Where a 5 mm round signal cable enters a plastic elbow on a motor, the gap must be closed against dust and water jets.

- The mouth is a plain 6.3 mm bore, 2.2 mm deep, in a round hood 8.6 mm across. Datum: the mouth's outer face.
- In front of the mouth the elbow's flat plate runs on, 3.6 mm below the bore's axis.
- Inside, a ferrule on the cable begins 3.7 mm from that face. It takes all pull on the cable, so this part carries none.
- Epoxy is later poured into the hood from its open underside, and must not run out along the cable.
- It is threaded on the cable and pushed in by hand from outside, always to the same depth.
- Oil mist; 100,000 a year.

A plain rubber bush does this, because the ferrule takes the pull. The bore is 5 mm, the cable's own size, so it threads on easily. The outside is 6.6 mm in a 6.3 mm mouth. The 0.8 mm wall is thus pressed by 0.15 mm, about 19%, and tightens on cable and mouth together. This also holds the liquid epoxy back.

The body is 2.2 mm long and fills the mouth without reaching the ferrule. A head 7.4 mm across and 1.2 mm thick stops it at the right depth and stays within the 8.6 mm hood. Its radius of 3.7 mm is 0.1 mm more than the room above the plate, so its lowest edge rubs there as it goes in; the rubber, 1.2 mm deep between cable and rim, gives by that much.

Nitrile rubber suits the oil mist. The part is compression moulded, with the mould parted at the head's shoulder.

CAD program (CadQuery, mm):

```python
"""Encoder grommet. Seals the encoder cable in the elbow's mouth."""

import cadquery as cq

BUSH_D, BUSH_L, BUSH_HEAD_D, BUSH_HEAD_L = 6.6, 2.2, 7.4, 1.2
SIGNAL_D = 5

bore, r, head = SIGNAL_D / 2, BUSH_D / 2, BUSH_HEAD_D / 2

result = (
    cq.Workplane("XZ")
    .polyline([(bore, -BUSH_L), (r, -BUSH_L), (r, 0), (head, 0), (head, BUSH_HEAD_L), (bore, BUSH_HEAD_L)])
    .close()
    .revolve(360, (0, 0, 0), (0, 1, 0))
)
```
